- We need 1,000 a year of the fixed wall between two air pistons that work in line in a tool-release cylinder.
- Datum: a shoulder in the cylinder, facing forward, where the bore steps from 35 to 32.6 mm.
- A liner ends 3 mm ahead of the shoulder. Its bore is 32 mm before 0.02 mm of nickel plating, and has a lead-in. Liner and shoulder may trap the plate.
- The rear piston's bare aluminium rod, 9.9 mm across, passes through on the axis and moves 1.3 mm at each tool change. Its O-ring works between 1.3 and 4.6 mm ahead of the shoulder. It enters from the rear, 10.3 mm across when free.
- Room: the front piston stands 8 mm ahead of the shoulder; the rear piston's head comes within 3.2 mm behind it.
- Compressed air at up to 6 bar acts on the front side only. The rear side is vented.

Air presses on one side only, so the plate needs one static seal and a shoulder behind it. At 6 bar the push is 0.6 x pi/4 x (32² - 10²) = 435 N rearward. A 3 mm flange, 34.85 mm across, carries it to the cylinder's shoulder. The shear at its root is 435 / (pi x 31.85 x 3) = 1.45 MPa, so aluminium is ample.

Ahead of the flange, a 4 mm spigot enters the liner. Its 31.85 mm diameter leaves room for the coats on both pieces. The O-ring groove is 2 mm wide and 29.5 mm across its floor, which squeezes a 1.5 mm cord by 0.25 mm before the coats.

The 10 mm bore guides the rod and is the running face for its seal. It is hard anodised, because bare aluminium slides in it. The rear mouth opens to 11 mm, so the 10.3 mm O-ring enters without being cut.

The plate is 7 mm long, which leaves 1 mm for air in front of it. It is turned from bar.

CAD program (FreeCAD, mm):

```python
"""Dividing plate.

The solid's origin is on the axis at its front face, 7 mm ahead of the cylinder's shoulder, and z points rearward.
The stations Z_... count rearward too, with the shoulder at 177.
"""

import FreeCAD as App
import Part
from FreeCAD import Vector

EDGE = 0.3
GLAND_W = 2
GLAND_DEPTH = 1.25
BORE = 32
ROD = 10
LINER_D = 35
PLAY = 0.15  # leaves room for the coats
Z_PLATE = 170
Z_LINER_END = 174
Z_PLATE_END = 177


def steps(start, *rows, inside=False):
    """Points (diameter, z) of a turned outline from rows (diameter or a cone's two, end station, front chamfer, rear chamfer)."""
    points, z, way = [], 0, 2 if inside else -2
    for d, end, front, rear in [(*row, 0, 0)[:4] for row in rows]:
        (a, b), end = d if isinstance(d, tuple) else (d, d), end - start
        points += [(a + way * front, z), (a, z + front), (b, end - rear), (b + way * rear, end)]
        z = end
    return list(dict.fromkeys((round(d, 3), round(z, 3)) for d, z in points))


def bores(start, *rows):
    return steps(start, *rows, inside=True)


def gland(d, z, sealed, depth=GLAND_DEPTH):
    """Two rows: a land of diameter d, and an O-ring groove from z that seals in a bore."""
    return (d, z, EDGE), (sealed - 2 * depth, z + GLAND_W)


Z_PLATE_SEAL = 171
PLATE_OUT = steps(Z_PLATE, *gland(BORE - PLAY, Z_PLATE_SEAL, BORE), (BORE - PLAY, Z_LINER_END), (LINER_D - PLAY, Z_PLATE_END, 0, EDGE))
PLATE_IN = bores(Z_PLATE, (ROD, Z_PLATE_END, 0, 0.5))


def section(outside, inside):
    """Half the section of a round piece."""
    points = [Vector(d / 2, 0, z) for d, z in outside + inside[::-1]]
    return Part.Face(Part.makePolygon(points + points[:1]))


result = section(PLATE_OUT, PLATE_IN).revolve(Vector(0, 0, 0), Vector(0, 0, 1), 360)
Part.show(result)
```
